Balls of 3.5 mm in a recirculating guide leave their raceway and turn through 180 degrees, on a 3 mm radius, into a parallel return bore; this piece is the inner wall of that turn. It is trapped between the flat end of a steel table and a cap, whose half-ring ball channel is 3.9 mm across and whose two half-round seats, on the turn's axis, have a 1.2 mm radius and measure 6.2 mm from end to end. The balls roll past slowly in grease, pushed only by each other, and with four turns in a stage 2,000 pieces are needed a year.

Nothing here carries the table's load; the piece only has to guide balls smoothly and stay put. Moulded acetal does that, and 2,000 a year share one small tool.

I make it half a spool, cut along its axis. The flat face lies on the table's end and is also the parting face, so the piece draws straight out of the mould without side cores. The groove continues the cap's 3.9 mm channel, which leaves a waist of 1.05 mm radius and gives each ball 0.2 mm of room all round. The rims stand out to 2.1 mm radius and cup the ball from above and below.

Journals of 1.17 mm radius, 6 mm over their ends, drop into the seats with 0.03 mm of radial play. The spool's body is 3.84 mm high, so it has the same 0.03 mm at each side of the channel.

The part in FreeCAD (millimetres):

```python
"""Return guide. Half a spool about Y; its flat face lies on the table's end."""

import math

import FreeCAD as App
import Part
from FreeCAD import Vector

TURN_R, RETURN_D = 3, 3.9  # turn in the caps and return bore
GUIDE_R, GUIDE_PIN_R, GUIDE_L, GUIDE_PLAY = 2.1, 1.2, 6, 0.03  # half spool that the balls turn round

pin_r = GUIDE_PIN_R - GUIDE_PLAY
rim_y = RETURN_D / 2 - GUIDE_PLAY
end_y = GUIDE_L / 2
groove_y = math.sqrt((RETURN_D / 2) ** 2 - (TURN_R - GUIDE_R) ** 2)  # groove's edge on the rim

outline = Part.makePolygon([
    Vector(GUIDE_R, groove_y, 0),
    Vector(GUIDE_R, rim_y, 0),
    Vector(pin_r, rim_y, 0),
    Vector(pin_r, end_y, 0),
    Vector(0, end_y, 0),
    Vector(0, -end_y, 0),
    Vector(pin_r, -end_y, 0),
    Vector(pin_r, -rim_y, 0),
    Vector(GUIDE_R, -rim_y, 0),
    Vector(GUIDE_R, -groove_y, 0),
])
groove = Part.Arc(
    Vector(GUIDE_R, -groove_y, 0),
    Vector(TURN_R - RETURN_D / 2, 0, 0),
    Vector(GUIDE_R, groove_y, 0),
).toShape()
profile = Part.Face(Part.Wire(outline.Edges + [groove]))
guide = profile.revolve(Vector(0, 0, 0), Vector(0, -1, 0), 180).removeSplitter()

result = guide
Part.show(result)
```
